- Ends the travel of a robot's elbow. A lug on the upper arm meets it squarely at each end of the range.
- It stands on a machined pad, 62 mm across, on the elbow's A356 casting, 120 mm from the joint's axis. There is 24 mm of metal under the pad. This aluminium yields at 165 MPa.
- The lug covers everything from 22 mm above the pad upward.
- A polyurethane sleeve, 40 mm outside and 37 mm long, softens the contact.
- The drive's peak torque, 610 N m, must leave it straight.
- A crash at full speed brings 74 J. It may ruin this part but not the casting, and a technician must be able to replace it on site.
- One per robot, 400 a year.

The pin is meant to be the fuse. At 120 mm the drive's peak gives 610 / 0.12 = 5.1 kN, centred 27.5 mm from the pin's root: 140 N m. A 16 mm pin of heat-treated 42CrMo4 bends fully at 16³/6 × 750 = 512 N m. So the drive can't bend it and a crash can, and the steel is tough enough to bend and not snap.

Pressed into aluminium, such a pin would spoil its hole. I turn it in one piece with a flange, 56 mm across and 10 mm thick, which spreads the moment over the pad. A spigot of 28 mm takes the side force, and four M6 screws on a 44 mm circle hold it down and let it be changed. I estimate 107 MPa in the casting.

The pin stands 45 mm above the flange, so the sleeve fits above the screw heads. A 1.2 mm radius at its root keeps a crack from starting there. Zinc plating protects it.

The model, in build123d:

```python
"""J3 stop pin."""

import math
from collections import namedtuple
from functools import cache
from build123d import *

LEAD_IN = 0.5  # chamfer of bores and spigots
PLAY = 0.04  # half of it comes off the spigot's diameter
Thread = namedtuple("Thread", "pitch drill clear head key")
METRIC = {3: Thread(0.5, 2.5, 3.4, 5.5, 2.5), 4: Thread(0.7, 3.3, 4.5, 7, 3), 5: Thread(0.8, 4.2, 5.5, 8.5, 4), 6: Thread(1, 5, 6.6, 10, 5),
          8: Thread(1.25, 6.8, 9, 13, 6), 10: Thread(1.5, 8.5, 11, 16, 8), 12: Thread(1.75, 10.2, 13.5, 18, 10), 16: Thread(2, 14, 18, 24, 14)}
Ring = namedtuple("Ring", "pcd n m start")  # a bolt circle
STOP_OUT = 45
J3_PIN_D, J3_PIN_ROOT, J3_PIN_FLANGE, J3_PIN_SPIGOT, J3_PIN_BOLTS = 16, 1.2, (56, 10), (28, 8), Ring(44, 4, 6, 45)


def spots(ring, on=Location(), turn=0):
    """The places of a bolt circle."""
    return [on * Rot(0, 0, ring.start + turn + k * 360 / ring.n) * Pos(ring.pcd / 2, 0, 0) for k in range(ring.n)]


def half_section(points):
    """A sketch for revolving about z, from (radius, z) points."""
    with BuildSketch(Plane.XZ) as half:
        with BuildLine():
            Polyline(*points, close=True)
        make_face()
    return half.sketch


def contour(steps, inside=False):
    """(radius, z) points along steps (diameter, from z, to z), with a lead-in at every outside corner; where two steps don't meet, a cone joins them."""
    way, points = -1 if inside else 1, []
    for k, (d, z0, z1) in enumerate(steps):
        r = d / 2
        drops = [way * (r - steps[j][0] / 2) * (abs(steps[j][end] - z) < 1e-6) if 0 <= j < len(steps) else LEAD_IN * (z1 > z0) for j, end, z in ((k - 1, 2, z0), (k + 1, 1, z1))]
        low, high = (min(LEAD_IN, drop) for drop in drops)
        points += [(r - way * low, z0), (r, z0 + LEAD_IN)] if low > 0 else [(r, z0)]
        points += [(r, z1 - LEAD_IN), (r - way * high, z1)] if high > 0 else [(r, z1)]
    return [p for k, p in enumerate(points) if k == 0 or math.dist(p, points[k - 1]) > 1e-6]


def turned(outside, inside=None):
    """The half section of a turned piece."""
    back = contour(inside, True)[::-1] if inside else [(0, outside[-1][2]), (0, outside[0][1])]
    return half_section(contour(outside) + back)


@cache
def cutter(*points):
    with BuildPart() as tool:
        revolve(half_section(points), Axis.Z)
    return tool.part


def cut(places, tool):
    with Locations(*places):
        add(tool, mode=Mode.SUBTRACT)


def drill(places, d, depth, above=0):
    """Plain holes, and flat-bottomed recesses."""
    cut(places, cutter((0, above), (d / 2, above), (d / 2, -depth), (0, -depth)))


def edges_at(part, z):
    return [e for e in part.edges() if abs(e.bounding_box().min.Z - z) < 0.01 and abs(e.bounding_box().max.Z - z) < 0.01]


J3_PIN_STEPS = [(J3_PIN_SPIGOT[0] - PLAY / 2, -J3_PIN_SPIGOT[1], 0), (J3_PIN_FLANGE[0], 0, J3_PIN_FLANGE[1]), (J3_PIN_D, J3_PIN_FLANGE[1], J3_PIN_FLANGE[1] + STOP_OUT)], None
J3_PIN_HOLES = spots(J3_PIN_BOLTS, Pos(0, 0, J3_PIN_FLANGE[1]))

with BuildPart() as pin:
    revolve(turned(*J3_PIN_STEPS), Axis.Z)
    fillet(min(edges_at(pin.part, J3_PIN_FLANGE[1]), key=lambda edge: edge.length), J3_PIN_ROOT)
    drill(J3_PIN_HOLES, METRIC[J3_PIN_BOLTS.m].clear, J3_PIN_FLANGE[1])

result = pin.part
```
